Everything that turns in this servo motor sits on one shaft. x in mm runs forwards from the housing's rear end.
- Encoder tail: 22 across, ending at −51.5, M10 thread.
- Rear seal, 28: −30 to −23.
- Rear bearing, bore 30: −17 to 2, circlip behind.
- Tachometer hub, bore 32: 2 to 31; key 10 x 8 x 22 at 16.5.
- Brake hub, bore 35: 31 to 61; key 10 x 8 x 25 at 46.
- Rotor core, bore 42, shrunk on from the rear: 114 to 430, circlip behind; key 12 x 8 x 280 at 272.
- Front bearing, bore 40: 456 to 474.
- Front seal, 38: 480 to 487, in coolant.
- Output end, 32 k6: 488 to 548, M12 thread; key 10 x 8 x 50 at 518.
- Loads: 190 Nm pulses, 2,000 N across the shaft at 518, 3,000 rpm. 2,000 a year.

The parts go on from both ends, so the diameters fall away both ways from a 50 mm collar between x = 430 and 456. Its two faces locate the rotor core and the front bearing.

The output end is the weakest place. Its keyway, 5 mm deep, leaves a 27 mm round. There 190 Nm causes 49 MPa of shear, and the belt pull, 25 mm away, 26 MPa of bending. Together that is 89 MPa, which C45 carries without heat treatment throughout. Only the two seal tracks are induction hardened, to at least 55 HRC, against wear: at 3,000 rpm the lips rub at 6.0 m/s in front and 4.4 m/s behind.

I turn the shaft from bar, mill the four keyways in line so that one clamping serves them all, and grind the seats between centres. The bearing seats are 0.012 mm over size for a press fit and the core seat 0.04 mm for shrinking. The tachometer and brake seats are 0.03 mm under, so those hubs slide on.

The part in FreeCAD (millimetres):

```python
"""Shaft, built along Z: z is the brief's x, and the keyways open toward +Y."""

import math
import FreeCAD as App
import Part
from FreeCAD import Vector

HOUSING_L = 470
STACK_X = 122
STACK_L = 300
CORE_BORE = 42
CORE_FIT = 0.04
CORE_KEY = (12, 8, 280)  # DIN 6885 A: width, height, length
PLATE_T = 8
FRONT_BEARING, FRONT_BEARING_X = (40, 80, 18), 456  # 6208
REAR_BEARING, REAR_BEARING_X = (30, 72, 19), -17  # 6306
FRONT_SEAL = (38, 52, 7)
REAR_SEAL = (28, 52, 7)
SLIP = 0.03
PRESS = 0.012
LEAD_IN = 0.5
KEY_DEPTH = 5
KEY_FIT = 0.03
REAR_CLIP, CORE_CLIP = (28.6, 1.5), (39.5, 1.75)  # DIN 471: groove diameter, ring thickness
FLANGE_T = 18
CAP_WALL_X = -21
STUB_D, STUB_X, STUB_STEP_X, STUB_THREAD = 22, -51.5, -46, 10
OUTPUT_D, OUTPUT_L, OUTPUT_THREAD, OUTPUT_KEY = 32, 60, 12, (10, 8, 50)  # diameter and k6 as in DIN 748, but 60 long instead of its 58 or 80; DIN 332 DS centre hole
TACHO_SEAT, BRAKE_SEAT, NECK_D, COLLAR_SHAFT_D, HUB_X, BRAKE_HUB_L = 32, 35, 40, 50, 31, 30
TACHO_KEY, BRAKE_KEY = (10, 8, 22), (10, 8, 25)
FACE_X = HOUSING_L + FLANGE_T
BEARING_END_X = REAR_BEARING_X + REAR_BEARING[2]
KEYS = [(TACHO_KEY, TACHO_SEAT, (BEARING_END_X + HUB_X) / 2), (BRAKE_KEY, BRAKE_SEAT, HUB_X + BRAKE_HUB_L / 2),
        (CORE_KEY, CORE_BORE, STACK_X + STACK_L / 2), (OUTPUT_KEY, OUTPUT_D, FACE_X + OUTPUT_L / 2)]  # key, seat, middle
PITCH = {3: 0.5, 4: 0.7, 5: 0.8, 6: 1, 8: 1.25, 10: 1.5, 12: 1.75}


def chamfered(corners):
    """Plain points from corners (r, z) and (r, z, chamfer)."""
    points = []
    for k, (r, z, *size) in enumerate(corners):
        if not size:
            points.append((r, z))
            continue
        for other in (corners[k - 1], corners[(k + 1) % len(corners)]):
            share = size[0] / math.dist((r, z), other[:2])
            points.append((r + (other[0] - r) * share, z + (other[1] - z) * share))
    return points


def turned(corners):
    """The half section (r, z) of a round piece, with chamfers."""
    points = [Vector(r, 0, z) for r, z in chamfered(corners)]
    return Part.Face(Part.makePolygon(points + points[:1]))


def revolved(section):
    return section.revolve(Vector(0, 0, 0), Vector(0, 0, 1), 360)


def drill_depth(d, thread):
    return thread + 3 * PITCH[d]


def drilled(d, depth, thread_d=0, thread=0):
    """Half section of a blind hole below z = 0, with the drill's point and, if tapped, the thread at its major diameter."""
    mouth = [(thread_d / 2, 0), (thread_d / 2, -thread), (d / 2, -thread)] if thread else [(d / 2, 0)]
    return turned([(0, 0), *mouth, (d / 2, -depth), (0, -depth - d / 2 * math.tan(math.radians(20)))])


def tap_drill(d):
    return round(d - PITCH[d] + 0.01, 1)


def tapped(d, thread):
    return drilled(tap_drill(d), drill_depth(d, thread), d, thread)


def holes(section, points, way):
    """The room of one hole at each point; way is the direction out of the face."""
    hole = revolved(section)
    turn = App.Rotation(Vector(0, 0, 1), Vector(*way))
    return [hole.transformed(App.Placement(Vector(*point), turn).toMatrix()) for point in points]


def clip_groove(r, end, clip):
    """Corners of a DIN 471 groove that ends at z = end."""
    return [(r, end - clip[1] - 0.1), (clip[0] / 2, end - clip[1] - 0.1), (clip[0] / 2, end), (r, end)]


def keyway(length, width, height, y, z):
    """Room of a round-ended key with its floor at y and its middle at z."""
    r = width / 2
    low, high = z - length / 2 + r, z + length / 2 - r
    a, b, c, d = Vector(r, y, low), Vector(r, y, high), Vector(-r, y, high), Vector(-r, y, low)
    outline = Part.Wire([
        Part.LineSegment(a, b).toShape(),
        Part.Arc(b, Vector(0, y, high + r), c).toShape(),
        Part.LineSegment(c, d).toShape(),
        Part.Arc(d, Vector(0, y, low - r), a).toShape(),
    ])
    return Part.Face(outline).extrude(Vector(0, height, 0))


CORE_START_X, CORE_END_X, SHAFT_END_X = STACK_X - PLATE_T, STACK_X + STACK_L + PLATE_T, FACE_X + OUTPUT_L
SHAFT_SEATS = [  # diameter, where it ends
    (STUB_D, STUB_STEP_X), (REAR_SEAL[0], CAP_WALL_X), (REAR_BEARING[0] + PRESS, BEARING_END_X + 0.5), (TACHO_SEAT - SLIP, HUB_X), (BRAKE_SEAT - SLIP, HUB_X + BRAKE_HUB_L),
    (NECK_D, CORE_START_X - 7), (CORE_BORE + CORE_FIT, CORE_END_X), (COLLAR_SHAFT_D, FRONT_BEARING_X),
    (FRONT_BEARING[0] + PRESS, FRONT_BEARING_X + FRONT_BEARING[2] + 1), (FRONT_SEAL[0], FACE_X), (OUTPUT_D + PRESS, SHAFT_END_X)]
CLIP_GROOVES = [(REAR_BEARING[0] + PRESS, REAR_BEARING_X, REAR_CLIP), (CORE_BORE + CORE_FIT, CORE_START_X, CORE_CLIP)]
STUB_TAP_L, OUTPUT_TAP_L, CENTRE_SINK = 22, 28, 2


def shaft_outline():
    """Corners from the stub to the output end, with a lead-in on each step."""
    corners = [(STUB_D / 2, STUB_X, 1)]
    for (d, x), (after, _) in zip(SHAFT_SEATS, SHAFT_SEATS[1:]):
        edge = (LEAD_IN if abs(after - d) > 3 else 0.4,) if abs(after - d) > 1 else ()
        corners += [(d / 2, x), (after / 2, x, *edge)] if after > d else [(d / 2, x, *edge), (after / 2, x)]
    return corners + [(SHAFT_SEATS[-1][0] / 2, SHAFT_END_X, 1)]


shaft = revolved(turned([(0, STUB_X), *shaft_outline(), (0, SHAFT_END_X)]))
for d, end, clip in CLIP_GROOVES:
    shaft = shaft.cut(revolved(turned(clip_groove(d / 2 + 0.5, end, clip))))
for d, depth, z, way in ((STUB_THREAD, STUB_TAP_L, STUB_X, -1), (OUTPUT_THREAD, OUTPUT_TAP_L, SHAFT_END_X, 1)):
    shaft = shaft.cut(holes(tapped(d, depth), [(0, 0, z)], (0, 0, way)))
    r = d / 2 + CENTRE_SINK
    shaft = shaft.cut(holes(turned([(0, 0), (r, 0), (0, -r / math.tan(math.radians(30)))]), [(0, 0, z)], (0, 0, way)))
for (width, height, length), seat, x in KEYS:
    shaft = shaft.cut(keyway(length, width - KEY_FIT, height, seat / 2 - KEY_DEPTH, x))

result = shaft.removeSplitter()
Part.show(result)
```
